- The large gear of a fishing reel. It drives the spool's pinion and also houses the slipping drag.
- Datum: drive axis and the gear's lower friction face, z outward.
- Pinion: 13 teeth, module 0.5, 20°, profile shift +0.3, 23.5 mm away, teeth from z = 1.3 to 9.3. Ratio 6.0 to 6.4.
- It turns on a 13.96 mm journal that ends at z = 2.6.
- A friction washer, radius 7.2 to 9.9, bears on the lower face.
- Above lies a 2.5 mm stack of washers and plates, radius 16.2. The washers' six ears, 1.9 mm wide, reach radius 17.5 and must be driven. A 1.5 mm plate of radius 15.8 follows.
- A fixed boss of radius 10.5 comes down to z = 7.1.
- A fixed 4 mm post at radius 16.5 rises to z = 0.7.
- Loads: 452 N at the teeth, 740 N clamping.
- Greased, salty air; 12,000 a year.

The gear slips on its journal under load, so I make it of phosphor bronze, turned and then hobbed. The centre distance and the ratio settle 81 teeth, with a shift of -0.3 to match the pinion. It is 41.2 mm across.

- The teeth are 8 mm wide. By Lewis, 452 / (8 × 0.5 × 0.42) gives about 270 MPa, so this load is a peak, not a steady one.
- The drag sits in a recess of radius 16.5. Six round notches, 2.5 mm wide, take the washers' ears.
- Above the stack the hollow widens to radius 18, which leaves about 1.5 mm of rim under the tooth roots.
- The web is 2.5 mm thick at the hub. Outside the lower friction face the underside rises in a shallow cone and so passes over the fixed post.
- The 14 mm bore gives 0.04 mm of play on the journal.

CAD program (CadQuery, mm):

```python
"""Drive gear. Its lower friction face, the brief's datum, lies at z = 4.2 here."""

from math import acos, cos, degrees, pi, radians, sin, tan
import cadquery as cq


def polar(r, angle, about=(0, 0)):
    return about[0] + r * cos(radians(angle)), about[1] + r * sin(radians(angle))


module = 0.5
gear_teeth = 81
shift = 0.3
backlash = 0.05
teeth_z, teeth_top, tooth_lead = 5.5, 13.5, 0.6
ratchet_z = 2.2
ratchet_t = 1.5
ratchet_root = 10
gear_bore = 14
fibre_t = 0.5
web_t = 2.5
plate_t = 0.5
drag_r = 16.5
ears = 6
ear_w = 2.5
gear_z = ratchet_z + ratchet_t + fibre_t
stack_z = gear_z + web_t
pressure_z = stack_z + 3 * fibre_t + 2 * plate_t


def turned(profile):
    return cq.Workplane("XZ").polyline(profile).close().revolve(360, (0, 0, 0), (0, 1, 0))


def involute(plane, teeth, x=0, play=backlash, module=module):
    """Teeth of 20 degrees, one of them on +X."""
    pitch = module * teeth / 2
    base, root, tip = pitch * cos(radians(20)), pitch - (1.25 - x) * module, pitch + (1 + x) * module

    def half(r):
        a = acos(min(base / r, 1))
        return degrees((pi * module / 2 + 2 * x * module * tan(radians(20)) - play) / (2 * pitch) + tan(radians(20)) - radians(20) - tan(a) + a)

    flank, step = (root, (root + tip) / 2, tip), 360 / teeth
    outline = plane.moveTo(*polar(root, -half(root)))
    for k in range(teeth):
        up, down = ([polar(r, k * step + side * half(r)) for r in flank[::-side]] for side in (-1, 1))
        if k:
            outline = outline.lineTo(*up[0])
        outline = outline.threePointArc(up[1], up[2]).lineTo(*down[0]).threePointArc(down[1], down[2])
    return outline.close()


def bores(places, d, z0, z1):
    """Holes along Z, to subtract."""
    return cq.Workplane("XY", origin=(0, 0, z0)).pushPoints(places).circle(d / 2).extrude(z1 - z0)


gear_r = module * (gear_teeth / 2 + 1 - shift)
ear_at = [polar(drag_r, 360 / ears * k) for k in range(ears)]
rim_r, rim_z = 18, pressure_z + 0.5
gear_profile = [
    (gear_bore / 2, gear_z), (ratchet_root, gear_z), (ratchet_root + 0.6, gear_z + 0.6), (rim_r, teeth_z), (gear_r - tooth_lead, teeth_z), (gear_r, teeth_z + tooth_lead), (gear_r, teeth_top),
    (rim_r, teeth_top), (rim_r, rim_z), (drag_r, rim_z), (drag_r, stack_z), (gear_bore / 2, stack_z)]

toothed = involute(cq.Workplane("XY", origin=(0, 0, gear_z)), gear_teeth, -shift).extrude(teeth_top - gear_z)

result = (
    turned(gear_profile)
    .intersect(toothed)
    .cut(bores(ear_at, ear_w, stack_z, rim_z))
)
```
